Connect a stepper motor to a pump head that users pull off forwards for washing and push back on without seeing the joint. The datum is the end of the motor shaft, forwards positive.

The motor shaft is 8 mm across, with a flat 3.5 mm from its axis that runs 15 mm back from the end. The head's shaft ends in a tang 4.7 mm thick and 15 wide; its tip is at +7 mm and its root at +15.5. The tip's two long edges are bevelled by 0.8 mm. The two axes may be slightly out of line. Peak torque is 1.9 N m, in both directions. The part turns inside a 38 mm bore. A 10 mm hole above it, centred at -6.5 mm, is the only way in for a key. Quantity: 2,000 a year.

A plain slot lets the head slide off and back on, and forgives a small offset. The part is turned from 20 mm bar in 303 and is 27 mm long.

The rear bore is 8.01 mm wide and 13.5 deep. Its step seats on the motor shaft's end, so the axial position needs no measuring. A 6 mm hole continues through to the slot.

The slot is 5 mm wide, 0.15 mm clear on each side of the tang, and 8 mm deep. The tang enters 6.5 mm and stops 1.5 mm short of the floor, so the head, once home, does not push on the motor. A tang that arrives crosswise stops on the coupling's front face, 6.5 mm short of home; turning the head's shaft, by half a turn at most, brings it to the slot, and its bevels guide it in.

Two M4 set screws bear on the flat at -3.5 and -9.5 mm, both within reach of the 10 mm hole. Because they press on a flat, reversing the torque cannot turn the coupling on the shaft. Thread lock keeps the screws from working loose.

The model, in FreeCAD:

```python
"""Coupling. z = 0 is its front face, 13.5 mm in front of the motor shaft's end; z points forwards, y up."""

import FreeCAD as App
import Part
from FreeCAD import Vector

MOTOR_SHAFT = 8
COUPLING_D = 20
COUPLING_L = 27
COUPLING_HOLE = 6
SHAFT_SEAT = 13.5
SET_SCREWS = (17, 23)
SLOT = 5
SLOT_DEPTH = 8

bottom = Vector(0, 0, -COUPLING_L)

coupling = Part.makeCylinder(COUPLING_D / 2, COUPLING_L, bottom)
rims = [e for e in coupling.Edges if isinstance(e.Curve, Part.Circle)]
coupling = coupling.makeChamfer(0.5, rims)

coupling = coupling.cut(Part.makeCylinder(COUPLING_HOLE / 2, COUPLING_L, bottom))
coupling = coupling.cut(Part.makeCylinder(MOTOR_SHAFT / 2 + 0.005, SHAFT_SEAT, bottom))

# the slot runs out past both sides
slot_length = COUPLING_D + 2
coupling = coupling.cut(
    Part.makeBox(slot_length, SLOT, SLOT_DEPTH, Vector(-slot_length / 2, -SLOT / 2, -SLOT_DEPTH))
)

for z in SET_SCREWS:
    coupling = coupling.cut(
        Part.makeCylinder(2, COUPLING_D, Vector(0, 0, -z), Vector(0, 1, 0))  # M4
    )

result = coupling.removeSplitter()
Part.show(result)
```
